A small drone is switched on by a finger on its back. This part carries the press through the shell to a switch on the circuit board. Heights run inward from the shell's outer face.
- The shell has a round hole 7.4 mm across, with a collar that ends at 3.0 mm.
- The switch's plunger, 3.5 mm across, has its tip at 7.5 mm on the same axis. It moves 0.25 mm and needs 1.6 N.
- The button must not load the switch when left alone, and must still stand a little proud when fully pressed.
- It must stay in place once the board is screwed down, and go in from inside before that.
- 100,000 a year.

The button has to be captive without a fastener, so it is an ABS cap with a flange. The cap is 7 mm across, which leaves up to 0.2 mm a side in the hole. The flange is 9.4 mm across and stops against the collar's end, so the button cannot fall out. The board's switch keeps it from falling in.

With the flange against the collar, a stem 2.2 mm across at its tip reaches down to 7.15 mm, 0.35 mm short of the plunger. With the drone upright the button sinks through that gap and lies on the plunger, but it weighs only 0.2 g, which is 0.002 N against the 1.6 N that the switch needs. Full travel from the collar is 0.35 + 0.25 = 0.6 mm. There the cap stands 1.0 mm proud, which leaves 0.4 mm when pressed.

That 0.4 mm is needed. Usual tolerances of 0.1 mm each on the board's height in the shell, the switch's height and its travel, and 0.05 mm on the button, add up to 0.35 mm, so a pressed cap still ends at least 0.05 mm above the shell's face. A cap that stood only 0.7 mm proud would keep 0.1 mm when pressed, and could end 0.25 mm below the face.

The cap is hollow round the stem, with a 1.3 mm top, so it is not a solid plug 7 mm thick. The stem is still 2.3 mm thick where it joins that top, so a shallow sink mark may show in the middle of the cap. It does not affect the press. The rim has a 0.4 mm chamfer.

The model, in OpenSCAD:

```openscad
// Power button. Z runs inward, and the shell's outer face is at z = BACK, not at 0.

$fn = 96;

PIN_DRAFT = 0.6;  // ribs, bosses and cored holes
BACK = 21.5;
BOARD_Z = 36;
BUTTON_D = 7;
BUTTON_GAP = 0.35;
SWITCH_HIGH = 7;

flange = BACK + 3;
tip = BOARD_Z - SWITCH_HIGH - BUTTON_GAP;
front = BACK - 1.0;  // 0.4 stays proud when pressed
edge = 0.4;

// Drafted boss or cored hole that has this diameter at its tip.
module pin(d, tip, root) {
    high = abs(root - tip);
    translate([0, 0, tip])
        mirror([0, 0, root < tip ? 1 : 0])
            cylinder(h = high, r1 = d / 2, r2 = d / 2 + high * tan(PIN_DRAFT));
}

// Drafted cap with a chamfered front edge, and the flange without draft.
module cap() {
    r = BUTTON_D / 2;
    flange_r = (BUTTON_D + 2.4) / 2;
    rotate_extrude()
        polygon([
            [0, front],
            [r - edge, front],
            [r + edge * sin(PIN_DRAFT), front + edge * cos(PIN_DRAFT)],
            [r + (flange - front) * tan(PIN_DRAFT), flange],
            [flange_r, flange],
            [flange_r, flange + 1],
            [0, flange + 1]
        ]);
}

union() {
    difference() {
        cap();
        pin(BUTTON_D - 2.3, BACK + 0.3, flange + 1.5);
    }
    pin(2.2, tip, BACK);
}
```
